A pool robot's floating cable has a lanyard, so that a tug never reaches the electrical connector. Design the loop on top of the robot that the lanyard hooks into.

It stands on a stainless 316 plate 1.9 mm thick. Take the plate's underside as zero. The plate has two 4.1 mm holes, 14 mm between centres, and its underside must stay flat because it lies on the shell.

The hook is up to 8 mm thick. The worst tug is 100 N in any direction, also square to the line through the two holes. Stay below 25 mm, so that the loop does not catch on ladders. Chlorinated and salt water. 10,000 a year.

The two holes suggest a staple: one length of 4 mm wire in 316, the same steel as the plate, so that it can be welded and stands chlorine. Its legs are 14 mm apart, which leaves a 10 mm opening for the 8 mm hook. The top is a plain half circle of 7 mm radius at the wire's centre, so a single bend makes the piece.

The outside height is 22 mm, with 16 mm free above the plate. The legs end level with the plate's underside, where they are welded flush.

A tug square to the staple is the worst case. It bends both legs at the plate: 100 N x 18.1 mm / 2 = 905 N mm on each, and 905 / 6.3 mm³ = 144 MPa. Soft 316 yields at about 205 MPa.

The part in FreeCAD (millimetres):

```python
"""Eye."""

import FreeCAD as App
import Part
from FreeCAD import Vector

EYE_WIRE = 4
EYE_R = 7
EYE_HIGH = 22
half = EYE_R
high = EYE_HIGH - EYE_WIRE / 2
r = EYE_R
wire = EYE_WIRE

leg = Part.makeCylinder(wire / 2, high - r, Vector(-half, 0, 0))
other_leg = leg.mirror(Vector(0, 0, 0), Vector(1, 0, 0))

circle = Part.makeCircle(wire / 2, Vector(-half, 0, high - r))
bend = Part.Face(Part.Wire([circle])).revolve(
    Vector(0, 0, high - r), Vector(0, 1, 0), 180
)

bent = bend.multiFuse([leg, other_leg]).removeSplitter()

result = bent
Part.show(result)
```
